Design a link that joins two parallel pins in a lifting arm. One is used on each side of the arm.

- Pin centres: 155 mm apart.
- Each pin carries a sealed ball bearing, 25 × 47 × 12 mm, whose inner ring is clamped between 50 and 62 mm from the arm's mid-plane.
- On one pin a 30 mm collar leads up to the inner ring from the mid-plane side. On the other pin 30 mm spacers lie on both sides of the ring.
- Free space for the link: from 45 to 70 mm from the mid-plane.
- Load: 3.6 kN along the link, pull or push.
- The link must not wander sideways on its bearings, and no loose retaining parts are wanted.
- 120 a year.

The pull is small, so the bearings shape this link. It is cut from 20 mm S355 plate with 32 mm end radii, which leave 8.5 mm of steel round each 47 mm bearing. At a seat the net section is 364 mm², and 3.6 kN gives 10 MPa.

Each seat is bored 16 mm deep and ends at a 4 mm lip with a 41 mm opening. The lip stops the outer ring, and collar or spacer passes through the opening. The 12 mm bearing then sits in the middle of the thickness.

The two seats are bored from opposite faces. One lip stops the link moving outward and the other stops it moving inward, so it needs no circlips. The seats are 0.02 mm under the bearing's size for a light press fit, with 0.5 mm lead-in chamfers. At 20 mm, the plate stays inside the 25 mm of space.

The part in build123d (millimetres):

```python
"""Short link. The origin lies on one pin's axis, midway through the plate, 56 mm from the arm's mid-plane."""

from build123d import *

RATIO = 10
FOREARM_L = 1550
SHORT_L = FOREARM_L / RATIO
SEAT = 47
SEAT_W = 12
SHOULDER = 41
LEAD_IN = 0.5
GRIP_FIT = 0.02
SEAT_BORE = SEAT - GRIP_FIT
SHORT_T = 20
SHORT_R = 32


def facing(point, way):
    return Plane(point, z_dir=way).location


SHORT_LIP = (SHORT_T - SEAT_W) / 2

with BuildPart() as part:
    with BuildSketch():
        with Locations((SHORT_L / 2, 0)):
            SlotCenterToCenter(SHORT_L, 2 * SHORT_R)
    extrude(amount=SHORT_T / 2, both=True)
    with Locations((0, 0, SHORT_T / 2), facing((SHORT_L, 0, -SHORT_T / 2), (0, 0, -1))):
        CounterBoreHole(SHOULDER / 2, SEAT_BORE / 2, SHORT_T - SHORT_LIP)
    chamfer([e for e in part.edges().filter_by(GeomType.CIRCLE) if abs(e.radius - SEAT_BORE / 2) < 1e-3 and abs(e.arc_center.Z) > SHORT_T / 2 - 1], LEAD_IN)

result = part.part
```
